A toy crane's outer boom closes like a clamshell round its works, and this is the left shell; 100,000 a year. From the pivot, a 3 mm pin, with x along the boom and y up: turret cheeks stand 12.4 mm from the joint plane, and at 35° of lift the heel must rest on a roof 2 mm below the pivot. A bar 10 × 15.5 mm slides 94 mm along y 35 and needs 13 clicks for its sprung ridge, the first at x 128.5. Its sides are slotted 5.5 mm wide, and sunk 0.4 mm behind the slot, to pass a boss at (157, 35) and a rack. A cord drum with a 9 mm journal turns at (5.5, 28.5). The strut's eye, 3 mm thick with a 5.15 mm hole, swings at (105.5, 16.5). The right shell brings screw bosses at (16, 43.2), (24, 21.5), (−18.5, 22) and (157, 35), and locating strips 8 mm long at x 45, 85, 125 and 165. A child may press 10 N at x 303.

The joint is flat, so the shell moulds in ABS with a plain parting, and the works are laid into it before the other shell closes.

The tube is 21 mm high with 1.5 mm sides, and it clears the bar by 0.3 mm at the side and 0.2 mm above and below. A 10 N press at the head gives 10 × 198 = 1,980 N mm at the strut. Half of that on this shell is about 3 N/mm², so handling is no danger.

A low rack inside has 13 flat-bottomed notches, 7.8 mm apart, for the bar's ridge; under them the tube's side is 1 mm thick. The rear widens to 12 mm for the drum, whose journal runs in a 9.3 mm hole. The heel is cut at 35° so that it lies flat on the roof.

At the strut a 4.8 mm boss crosses the joint by 3.8 mm and carries the eye. Pockets take the locating strips, and the three screws at the rear sit in sunk seats.

The part in CadQuery (millimetres):

```python
"""Boom left half."""

from math import cos, radians, tan
import cadquery as cq

WALL, DRAFT, DEEP = 1.5, 1, 0.6  # DEEP: the draft of bosses and bores
S_BOSS, S_PILOT, S_CLEAR = 4.8, 1.85, 2.6  # for 2.3 mm screws
SIDES = (-1, 1)
FULL_LIFT = 35
TURRET_TOP = 91
PIVOT = (-11, 93)
AXIS, FOOT_W, TUBE_W, TUBE_H, BAR_W, BAR_H = 35, 12, 6.8, 10.5, 5, 7.75
HOUSING_END = 32
HOUSING_TOP = 48
COLLAR = 176
COLLAR_W = 6
STROKE = 94
WINCH, LUG, STOP = (5.5, 28.5), (105.5, 16.5), (157, AXIS)
BOOM_SCREWS = [(16, 43.2), (24, 21.5), (-18.5, 22)]
BAR_TAIL = 126
BARREL = 9
ROD_D = 3.3
NOTCH = BAR_TAIL + 2.5
NOTCHES = 12
CATCH = 0.85
RACK_Z = BAR_W - 0.1
TUBE_KEYS = (45, 85, 125, 165)
KEY_L = 8
KEY_H = 1.5


# Outlines are counterclockwise lists of corners (x, y) or (x, y, radius).


def rect(x0, x1, y0, y1):
    y0, y1 = sorted((y0, y1))
    return [(x0, y0), (x1, y0), (x1, y1), (x0, y1)]


def turns(corners):
    """Each corner's point, the directions of the sides before and after it, and its radius."""
    points = [cq.Vector(c[0], c[1]) for c in corners]
    result = []
    for i, p in enumerate(points):
        before = (p - points[i - 1]).normalized()
        after = (points[(i + 1) % len(points)] - p).normalized()
        result.append((p, before, after, corners[i][2] if len(corners[i]) == 3 else 0))
    return result


def inset(corners, by):
    """The outline with all its sides moved inwards."""
    moved = []
    for p, u, v, r in turns(corners):
        q = p + cq.Vector(-u.y - v.y, u.x + v.x) * (by / (1 + u.dot(v)))
        change = -by if u.cross(v).z > 0 else by
        moved.append((q.x, q.y, max(r + change, 0) if r else 0))
    return moved


def wire(corners, z):
    """The outline, drawn at height z."""
    path = []
    for p, u, v, r in turns(corners):
        half = u.getAngle(v) / 2
        reach = r * tan(half)
        middle = p + (v - u).normalized() * (r / cos(half) - r)
        path.append((p - u * reach, middle, p + v * reach, r))
    start = path[0][2]
    w = cq.Workplane("XY", origin=(0, 0, z)).moveTo(start.x, start.y)
    for a, m, b, r in path[1:] + path[:1]:
        w = w.lineTo(a.x, a.y)
        if r:
            w = w.threePointArc((m.x, m.y), (b.x, b.y))
    return w.wire().val()


def prism(corners, z0, z1, draft=DRAFT):
    """The outline, extruded from z0 to z1 and narrowing by the draft."""
    end = inset(corners, abs(z1 - z0) * tan(radians(draft)))
    return cq.Workplane(obj=cq.Solid.makeLoft([wire(corners, z0), wire(end, z1)], True))


def discs(d, places, z0, z1, draft=0):
    """Round prisms from z0 to z1, narrowing by the draft."""
    r0 = d / 2
    r1 = r0 - abs(z1 - z0) * tan(radians(draft))
    peg = (
        cq.Workplane("XZ")
        .polyline([(0, z0), (r0, z0), (r1, z1), (0, z1)])
        .close()
        .revolve(360, (0, 0, 0), (0, 1, 0))
        .val()
    )
    return cq.Workplane("XY").pushPoints(places).eachpoint(lambda loc: peg.moved(loc))


def zed(x, width, high):
    """The cranked band of a collar."""
    return [
        (x, AXIS + high), (x, AXIS + 6), (x + 10, AXIS - 5), (x + 10, AXIS - high),
        (x + 10 + width, AXIS - high), (x + 10 + width, AXIS - 5), (x + width, AXIS + 6), (x + width, AXIS + high),
    ]


def up_to(x0, x, high):
    """A length of boom from x0 to the cranked line at x."""
    return [(x0, AXIS + high), (x0, AXIS - high), (x + 10, AXIS - high), (x + 10, AXIS - 5), (x, AXIS + 6), (x, AXIS + high)]


def heel(x):
    # lies on the turret at full lift
    return (x, (TURRET_TOP - PIVOT[1]) / cos(radians(FULL_LIFT)) - x * tan(radians(FULL_LIFT)))


housing = [
    (HOUSING_END, HOUSING_TOP, 2), (5, HOUSING_TOP, 12), (-24, 28), heel(-33), heel(-10),
    (-7, -6.5, 4), (6, -6.5, 4), (9, 6, 10), (17, 12), (HOUSING_END - 1, 16.5, 2),
]
lug = [(93, AXIS - 10), (101, 11.5, 3), (108, 10, 3), (116.5, 12.5, 1), (116.5, AXIS - 10)]
mouth = [(LUG[0] + x, LUG[1] + y) for x, y in ((0, 0), (-14, -3), (-8, -14), (2, -5))]

# Tube with sunk panels
body = prism(up_to(HOUSING_END - 2, COLLAR + 2, TUBE_H), 0, TUBE_W + 1)
for x0, x1 in ((HOUSING_END, 61), (63, 91), (93, 121), (123, 151)):
    body = body.cut(prism(rect(x0, x1, AXIS - 8.3, AXIS + 8.3), TUBE_W + 1, TUBE_W, 15))
body = body.cut(prism(up_to(153, COLLAR - 0.5, 8.3), TUBE_W + 1, TUBE_W, 0))

# Collar
body = body.union(prism(zed(COLLAR, COLLAR_W, TUBE_H + 1), 0, TUBE_W + 1.7))
for rib in (COLLAR, COLLAR + COLLAR_W - 1.6):
    body = body.union(prism(zed(rib, 1.6, TUBE_H + 2.5), 0, TUBE_W + 2.4))

# Lug and housing
body = body.union(prism(lug, 0, TUBE_W)).union(prism(housing, 0, FOOT_W))
body = body.union(prism(rect(HOUSING_END - 2.8, HOUSING_END - 1, 18.5, 46.5), FOOT_W, FOOT_W + 0.6, 0))
body = body.union(
    cq.Workplane("XY", origin=(0, 0, FOOT_W))
    .pushPoints([(26, 39.5), (25.5, 27)])
    .circle(1.8)
    .circle(0.8)
    .extrude(0.4)
)

# Winch room, tube, and the lug with its mouth for the strut
body = (
    body.cut(prism(inset(housing, WALL), 0, FOOT_W - WALL))
    .cut(prism(rect(HOUSING_END - 4, 200, AXIS - BAR_H - 0.2, AXIS + BAR_H + 0.2), 0, BAR_W + 0.3))
    .cut(prism(inset(lug, WALL), 0, TUBE_W - WALL))
    .cut(prism(mouth, 0, ROD_D / 2 + 0.4, 3))
)

# A rack for the inner boom's click tongue; it runs in that boom's slot
body = body.union(prism(rect(HOUSING_END - 1, NOTCH + 4, AXIS - 2.3, AXIS + 2.3), BAR_W + 0.3, RACK_Z))
for x in (NOTCH - k * STROKE / NOTCHES for k in range(NOTCHES + 1)):
    body = body.cut(prism(rect(x - 1.85, x + 1.85, AXIS - 3.9, AXIS + 3.9), RACK_Z, RACK_Z + CATCH + 0.05, 45))

# Pivot and winch bores
body = (
    body.union(discs(6.4, [(0, 0)], 0, FOOT_W - 1, -DEEP))
    .cut(discs(3.4, [(0, 0)], 0, FOOT_W - WALL, DEEP))
    .cut(discs(3.15, [(0, 0)], 0, FOOT_W))
    .cut(discs(BARREL + 0.3, [WINCH], FOOT_W - WALL, FOOT_W))
)

# Sunk seats for 2.3 mm screws
body = (
    body.union(discs(7.4, BOOM_SCREWS, 0, FOOT_W - 1, -DEEP))
    .cut(discs(4.8, BOOM_SCREWS, WALL, FOOT_W, -DEEP))
    .cut(discs(S_CLEAR, BOOM_SCREWS, 0, WALL))
)

# Key slots along the upper and lower seam
for x in TUBE_KEYS:
    for s in SIDES:
        slot = rect(x - KEY_L / 2 - 0.05, x + KEY_L / 2 + 0.05, AXIS + s * (BAR_H - 0.5), AXIS + s * (BAR_H + 1.45))
        body = body.cut(prism(slot, 0, KEY_H + 0.2, 3))

body = body.cut(discs(S_CLEAR, [STOP], BAR_W, TUBE_W))

# Screw boss; carries the strut
body = body.union(discs(S_BOSS, [LUG], 3 - TUBE_W, TUBE_W - 1, -DEEP))
body = body.cut(discs(S_PILOT, [LUG], 3 - TUBE_W, 3 - TUBE_W + 8, DEEP))

result = body.mirror("XY")
```
